A child should see from across the room whether the toy is on. The battery holder therefore has a swinging lever that closes the circuit; please design the lever, 30,000 a year.

Datum is its pivot, a 3.0 mm shoulder. The lever lies flat on the holder's wall in a space of 0.4 mm, under a spring washer of 6 mm that presses with 80 N.

Shut, it points left, 23.4° above level, and rests on a round rib of 1.8 mm radius, centred 15.6 mm left of the pivot at the same height. The mating contact touches it 8.7 to 10.9 mm along its length, at its lower edge. Open, it stands at 114° against a face parallel to it, 1.6 mm from the pivot's axis and 4.8 to 6.1 mm along its length. A post 19.6 to 21 mm to the left rises 4.95 mm above the pivot; pass over it. The wall is 4.55 mm high above the pivot.

Current is up to 0.7 A, and fingers do the moving.

The space fixes the thickness at 0.4 mm, and at that thickness the lever has to be springy, or the first rough finger bends it. Hence stainless spring steel 301, stamped flat in one stroke, tumbled, and nickel plated for contact. Stamping leaves a burr on the edges that can cut the finger that pushes there, so the blanks are tumbled before plating until no burr is left and the edges are rounded by about 0.1 mm. That leaves 0.2 mm of the edge flat, so the lever's outline still meets its stops as drawn. The model shows the edges square.

The stops give both edges. For 23.4° on the rib, the lower edge must lie 15.6 x sin 23.4° - 1.8 = 4.4 mm below the pivot. That belly is straight from 6.2 to 14.9 mm, so it covers both the contact and the point where it meets the rib, at 14.3 mm. The upper edge is 1.6 mm from the pivot, to rest on the open stop.

Beyond the belly the lever narrows to 4.6 mm; at full depth it would hit the post. The round tip ends 25.7 mm from the pivot and stands about 6 mm above the wall when shut.

The washer's friction, 80 N x 0.2 x 2.3 mm on two faces, takes about 3 N at the tip.

The model, in build123d:

```python
"""Switch blade."""

from build123d import *

CORNER = 1.0
BLADE_T, BLADE_EYE_R, BLADE_L, BLADE_TIP_R = 0.4, 3.0, 23.4, 2.3
BLADE_BACK, BLADE_BELLY = 1.6, 4.4  # its two edges, from the pivot
BELLY_FROM, BELLY_TO, HANDLE_FROM = 6.0, 15.2, 17.2
PIVOT_HOLE = 3.1


def corners(sketch, *points):
    """The sketch's vertices nearest to these points."""
    return [sketch.sketch_local.vertices().sort_by_distance((*point, 0))[0] for point in points]


tip_y = BLADE_BACK - BLADE_TIP_R
handle_y = tip_y - BLADE_TIP_R
with BuildPart() as blade:
    with BuildSketch() as outline:
        Polygon((0, -BLADE_BACK), (BELLY_FROM, -BLADE_BELLY), (BELLY_TO, -BLADE_BELLY), (HANDLE_FROM, handle_y), (BLADE_L, handle_y), (BLADE_L, BLADE_BACK), (0, BLADE_BACK), align=None)
        fillet(corners(outline, (BELLY_FROM, -BLADE_BELLY), (BELLY_TO, -BLADE_BELLY), (HANDLE_FROM, handle_y)), CORNER)
        Circle(BLADE_EYE_R)
        with Locations((BLADE_L, tip_y)):
            Circle(BLADE_TIP_R)
        Circle(PIVOT_HOLE / 2, mode=Mode.SUBTRACT)
    extrude(amount=BLADE_T)  # edges drawn square; tumbling before plating takes off the burr and rounds them by about 0.1

result = blade.part
```
